Two clamps hold an 80 kg plug-in unit to a busway rail and press on its thin rear wall. A stiffener behind each, one design for both places, must carry the thrust to floor and roof.

Heights are from the case's underside, depths from the wall's inside face, x to the right from the stiffener's middle, seen from the busway.

- Thrust: 785 N hung 254 mm from the rail, over a 140 mm lever and two clamps, gives 710 N forward at height 150.
- Wall: flat from height 3 to 530; the case is 533 high.
- Right place: a switch pan's back lies at depth 18.1, with 6.3 mm screws at x ±13.5, height 495. Its 8.7 mm standoffs reach the wall at x ±13.5, height 84.
- Left place: clamp nuts, 11 mm across, stand on the wall at x −40 and −13, height 84. An end-wall flange stops at x −48.5.
- Indoors; 3,000 a year.

The thrust bends the wall between floor and roof, so the rib is a top-hat section that runs 524 mm up it. It is folded from 1.9 mm DC01, welded to the wall by its two feet, and powder coated afterwards, so that the welds meet bare steel.

**Depth.** At 18.1 mm the crown touches the pan's back and supports it. As a beam held at floor and roof, the rib sees 710 × 150 × 383 / 533 = 77,000 N mm. Its section modulus of about 1,200 mm³ gives 64 MPa, which mild steel bears easily.

**Holes.** Two of 10.5 mm let the 8.7 mm standoffs through the crown. Two of 5 mm take the pan's thread-forming screws. A 14 mm cut-out, open at the edge of one foot, clears the outer clamp nut on the left; the inner nut fits under the crown. Each rib carries all the holes, so the two places share one piece.

The model, in OpenSCAD:

```openscad
// Wall rib.

$fn = 96;

SHEET = 1.52;
HEAVY = 1.9;
PILOT = 5;
HEIGHT = 533;
RAIL_Z = 150;
CLAMP_X = 46;
CLAMP_HOLES = [[-13.5, 0, -66], [13.5, 0, -66]];
RIB_X = 72.5;
RIB_W = 92;
RIB_CROWN = 52;
STANDOFF = 20;
PAN_SCREW_Z = 495;
PAN_Y = SHEET + STANDOFF;

RIB_SCREWS = [for (p = CLAMP_HOLES) [p[0], PAN_Y, PAN_SCREW_Z]];  // hold the pan beside the mechanism

foot = HEAVY / 2;
crown = STANDOFF - 1.5 * HEAVY;
side = RIB_CROWN / 2;
bend = 1.5 * HEAVY;  // radius of the sheet's middle line
margin = 10;

// Round holes along y, to both sides of each point.
module holes(d, points, reach = 8) {
    for (p = points)
        translate(p)
            rotate([90, 0, 0])
                cylinder(d = d, h = 2 * reach, center = true);
}

// Area under the folded middle line, grown by the given distance.
module under(grow) {
    outer = bend + grow;
    inner = bend - grow;
    end = RIB_W / 2 + margin;
    offset(r = -inner) offset(delta = inner)
        offset(r = outer) offset(delta = -outer)
            offset(delta = grow)
                polygon([
                    [-end, -margin], [-end, foot], [-side, foot], [-side, crown],
                    [side, crown], [side, foot], [end, foot], [end, -margin]
                ]);
}

module profile() {
    intersection() {
        difference() {
            under(HEAVY / 2);
            under(-HEAVY / 2);
        }
        translate([-RIB_W / 2, -1])
            square([RIB_W, STANDOFF + 1]);
    }
}

difference() {
    translate([0, 0, 3 * SHEET])
        linear_extrude(height = HEIGHT - 6 * SHEET)
            profile();
    holes(10.5, [for (p = CLAMP_HOLES) p + [0, crown, RAIL_Z]]);
    holes(PILOT, RIB_SCREWS);
    holes(14, [CLAMP_HOLES[0] + [CLAMP_X - RIB_X, 0, RAIL_Z]]);
}
```
